Two parallel legs of a folding camp stool need a cross-bar low down to keep them square when the sitter shifts sideways. Their inner faces stand 139.5 mm to each side of the bar's middle; the legs are 17 mm thick and 25 mm wide, with a 12.7 mm round hole right through each on the bar's axis. The bar also ends the folding: a second pair of legs, 25 mm wide and lying just inside the first, swings about an axis parallel to the bar and 164 mm above it, and comes to rest against the bar under a light hand push. At rest, 7.6° to 9.5° must be left between the two pairs; less pinches the seat cloth, and more makes the folded stool too thick. It is used in wet grass, and 20,000 are needed a year.

The stopping angle sets the section. An 18 mm square bar with 3 mm edges meets the swinging legs with about 7.8° left: the sine is (25 + 18) / 2 / 158. A 16 mm bar would let them close to 7.4° and pinch the cloth.

The bar is oak, sawn from moulded strip, with a round tenon turned on each end. The shoulders are 279 mm apart, which sets the distance between the legs at this height, so no spacer or fitting is needed. Each tenon is 12.6 mm across, 0.1 mm under its hole to leave room for glue. It is 17 mm long and so ends flush with the leg's outer face. The 18 mm square leaves a shoulder all round to seat against the leg and resist racking. A 0.5 mm chamfer leads each tenon in. The bar is varnished, with the tenons left bare for water-resistant glue.

CAD program (CadQuery, mm):

```python
"""Long stretcher."""

import cadquery as cq

LEG_T = 17
OUTER_Y = 148  # middle of an outer leg
STRETCHER_W, STRETCHER_R = 18, 3
LEG_SOCKET = 12.7
GLUE_PLAY = 0.1
LEAD_IN = 0.5  # chamfer on each tenon's end
leg_y = OUTER_Y

tenons = (
    cq.Workplane("XZ")
    .circle((LEG_SOCKET - GLUE_PLAY) / 2)
    .extrude(leg_y + LEG_T / 2, both=True)
)

bar = (
    cq.Workplane("XZ")
    .rect(STRETCHER_W, STRETCHER_W)
    .extrude(leg_y - LEG_T / 2, both=True)
    .edges("|Y")
    .fillet(STRETCHER_R)
    .union(tenons)
    .faces("<Y or >Y")
    .edges()
    .chamfer(LEAD_IN)
)

result = bar
```
